This shaft spins a vacuum chuck and wafer at up to 6,000 rpm and leads the vacuum up from its foot through a passage of at least 2 mm. With heights in millimetres from the lower end, it meets a lip seal and a pilot bearing for 8 mm (2 to 17), a keyed pulley of 12 mm bore (19 to 45), an M15 x 1 nut (46 to 54), bearings of 15 mm bore (54 to 65 and 110 to 119) with a spacer of 15.1 mm bore between their inner rings (65 to 110), a fixed neck of 19.5 mm bore (121 to 126), a drip slinger of 15 mm bore (127 to 133), and the chuck, whose socket narrows from 14 to 13 mm and ends at 210, with a slot for a 3 mm driving pin at 196 and a central M6 screw. The belt brings 1.9 N m, an off-centre wafer pulls with 21 N at 223, resist and acetone may run down it, and 120 are needed yearly.

The shaft must run true, carry vacuum and give a seal lip a hard track. 420 stainless resists the drips and can be induction hardened at the 8 mm journal.

The 4 mm bore is 210 mm long, over 50 diameters, so it is gun drilled first. The outside is then turned and ground on centres in that bore, which keeps bore and seats concentric for balance.

Diameters grow from the foot, 8, 12 and 15 mm, to a 19 mm collar, so pulley, nut and bearings all go on from below. The nut clamps the bearings against the collar, which also runs in the fixed neck with a gap of 0.25 mm and holds back drips. Between the bearing seats the shaft is relieved to 14.6 mm, so the upper bearing, once past the lower seat, slides freely up to its own.

The nose is 13.96 mm, then 12.96 mm with an O-ring groove. The wafer's pull bends the shaft at the slinger with 21 x 0.096 = 2 N m, about 7 MPa, so this pull asks little of a 15 mm shaft.

The part in OpenSCAD (millimetres):

```openscad
// Spindle. Hollow for the vacuum, and ground between centres; the origin is the hardened end that runs in the seal.

$fn = 96;
eps = 0.01;

EDGE = 0.5;
FINE_EDGE = 0.3;
PIN_PRESS = 0.03;
TUBE_PRESS = 0.04;
CHUCK_THREAD_D = 6;
CHUCK_THREAD_L = 9;
SPINDLE_Z = 50;
SPINDLE_TOP = 260;
SPINDLE_BORE = 4;
CENTRE_D = [5, 7];  // the 60 degree centres: lower, upper
SPINDLE_L = SPINDLE_TOP - SPINDLE_Z;
SPINDLE_NOSE_D = 14;
SPINDLE_NOSE_Z = 237;
NOSE_FIT = 0.04;
NOSE_TIP_D = 13;
NOSE_TIP_Z = 252;
NOSE_RING = [10.5, 1.5];
NOSE_RING_Z = 256;
NOSE_GROOVE_W = 2;
DRIVE_PIN_D = 3;
DRIVE_PIN_L = 6;
DRIVE_PIN_Z = 246;
DRIVE_PIN_R = 4;
JOURNAL_D = 15;
COLLAR_D = 19;
COLLAR_TOP = 177;
WAIST_D = 14.6;
WAIST = [119, 156];
LEAD_IN = [0.7, 2];
RAMP = 1;
UNDERCUT_W = 1.5;
UNDERCUT_DEEP = 0.2;
UPPER_BEARING = [32, 9, 20.4];  // 6002, sealed and greased for life: outside, width, inner ring
UPPER_BEARING_Z = 160;
COLLAR_Z = UPPER_BEARING_Z + UPPER_BEARING[1];
PULLEY_SEAT_D = 12;
PULLEY_TOP = 95;
SEAL_JOURNAL_D = 8;
SEAL_JOURNAL_TOP = 68.5;
// DIN 6885 A
KEY_W = 4;
KEY_L = 16;
KEY_SUNK = 2.5;
KEY_Z = 82;
// DIN 76 B
THREAD_RELIEF_D = 13.4;
THREAD_RELIEF_W = 2.5;
THREAD_TOP = 102;
SLINGER_T = 6;

SLINGER_SEAT_D = JOURNAL_D + TUBE_PRESS;
NOSE_SEAT_D = SPINDLE_NOSE_D - NOSE_FIT;
TIP_SEAT_D = NOSE_TIP_D - NOSE_FIT;

SPINDLE_FOOT = [  // diameter and height, from the seal up to the collar
    [SEAL_JOURNAL_D - 2 * LEAD_IN[0], SPINDLE_Z],
    [SEAL_JOURNAL_D, SPINDLE_Z + LEAD_IN[1]],
    [SEAL_JOURNAL_D, SEAL_JOURNAL_TOP],
    [PULLEY_SEAT_D - 2 * EDGE, SEAL_JOURNAL_TOP],
    [PULLEY_SEAT_D, SEAL_JOURNAL_TOP + EDGE],
    [PULLEY_SEAT_D, PULLEY_TOP],
    [THREAD_RELIEF_D, PULLEY_TOP],
    [JOURNAL_D, PULLEY_TOP + (JOURNAL_D - THREAD_RELIEF_D) / 2],
    [JOURNAL_D, COLLAR_Z],
    [COLLAR_D - 2 * FINE_EDGE, COLLAR_Z],
    [COLLAR_D, COLLAR_Z + FINE_EDGE]
];
SPINDLE_HEAD = [  // from the chuck down to the collar
    [TIP_SEAT_D - 2 * LEAD_IN[0], SPINDLE_TOP],
    [TIP_SEAT_D, SPINDLE_TOP - LEAD_IN[1]],
    [TIP_SEAT_D, NOSE_TIP_Z],
    [NOSE_SEAT_D, NOSE_TIP_Z - RAMP],
    [NOSE_SEAT_D, SPINDLE_NOSE_Z],
    [WAIST_D, SPINDLE_NOSE_Z],
    [WAIST_D, COLLAR_TOP + SLINGER_T + RAMP],
    [SLINGER_SEAT_D, COLLAR_TOP + SLINGER_T],
    [SLINGER_SEAT_D, COLLAR_TOP],
    [COLLAR_D - 2 * FINE_EDGE, COLLAR_TOP],
    [COLLAR_D, COLLAR_TOP - FINE_EDGE]
];
SPINDLE_WAIST = [
    [2 * JOURNAL_D - WAIST_D, WAIST[0] - RAMP],
    [WAIST_D, WAIST[0] + RAMP],
    [WAIST_D, WAIST[1] - RAMP],
    [2 * JOURNAL_D - WAIST_D, WAIST[1] + RAMP]
];
UNDERCUTS = [
    [SEAL_JOURNAL_D, SEAL_JOURNAL_TOP - UNDERCUT_W],
    [PULLEY_SEAT_D, PULLEY_TOP - UNDERCUT_W],
    [JOURNAL_D, COLLAR_Z - UNDERCUT_W],
    [JOURNAL_D, COLLAR_TOP],
    [SPINDLE_NOSE_D, SPINDLE_NOSE_Z],
    [NOSE_TIP_D, NOSE_TIP_Z]
];
SPINDLE_GROOVES = concat(  // root, lower flank, width
    [for (u = UNDERCUTS) [u[0] - 2 * UNDERCUT_DEEP, u[1], UNDERCUT_W]],
    [[THREAD_RELIEF_D, THREAD_TOP, THREAD_RELIEF_W],
     [NOSE_RING[0], NOSE_RING_Z - NOSE_GROOVE_W / 2, NOSE_GROOVE_W]]
);

outline = concat(
    [[0, SPINDLE_Z]],
    SPINDLE_FOOT,
    [for (i = [len(SPINDLE_HEAD) - 1 : -1 : 0]) SPINDLE_HEAD[i]],
    [[0, SPINDLE_TOP]]
);

// The outline (diameter, height) of a round piece, as a half section.
module half_section(points) {
    polygon([for (p = points) [p[0] / 2, p[1] - SPINDLE_Z]]);
}

// Half section of a groove round the axis between two diameters, from z up.
module ring_groove(root, outside, z, width) {
    translate([root / 2, z])
        square([(outside - root) / 2, width]);
}

// Half section of a hole on the axis, from z up.
module bore(diameter, z, depth) {
    translate([-eps, z])
        square([diameter / 2 + eps, depth]);
}

// Half section of a 60 degree centre that opens downwards at the origin.
module centre(mouth) {
    polygon([
        [0, -eps],
        [mouth / 2 + eps * tan(30), -eps],
        [0, mouth / 2 / tan(30)]
    ]);
}

module turned() {
    rotate_extrude()
        difference() {
            half_section(outline);
            half_section(SPINDLE_WAIST);  // the upper bearing passes freely to its seat
            for (g = SPINDLE_GROOVES)
                ring_groove(g[0], COLLAR_D, g[1] - SPINDLE_Z, g[2]);
            bore(CHUCK_THREAD_D, SPINDLE_L - CHUCK_THREAD_L, CHUCK_THREAD_L + eps);
            bore(SPINDLE_BORE, -eps, SPINDLE_L + 2 * eps);
            centre(CENTRE_D[0]);
            translate([0, SPINDLE_L])
                mirror([0, 1])
                    centre(CENTRE_D[1]);
        }
}

module drive_pin_hole() {
    translate([DRIVE_PIN_R, 0, DRIVE_PIN_Z - SPINDLE_Z])
        rotate([0, 90, 0])
            cylinder(d = DRIVE_PIN_D - PIN_PRESS, h = DRIVE_PIN_L);
}

module keyway() {
    translate([PULLEY_SEAT_D / 2 - KEY_SUNK, 0, KEY_Z - SPINDLE_Z])
        hull()
            for (side = [-1, 1])
                translate([0, 0, side * (KEY_L - KEY_W) / 2])
                    rotate([0, 90, 0])
                        cylinder(d = KEY_W, h = KEY_W);
}

difference() {
    turned();
    drive_pin_hole();
    keyway();
}
```
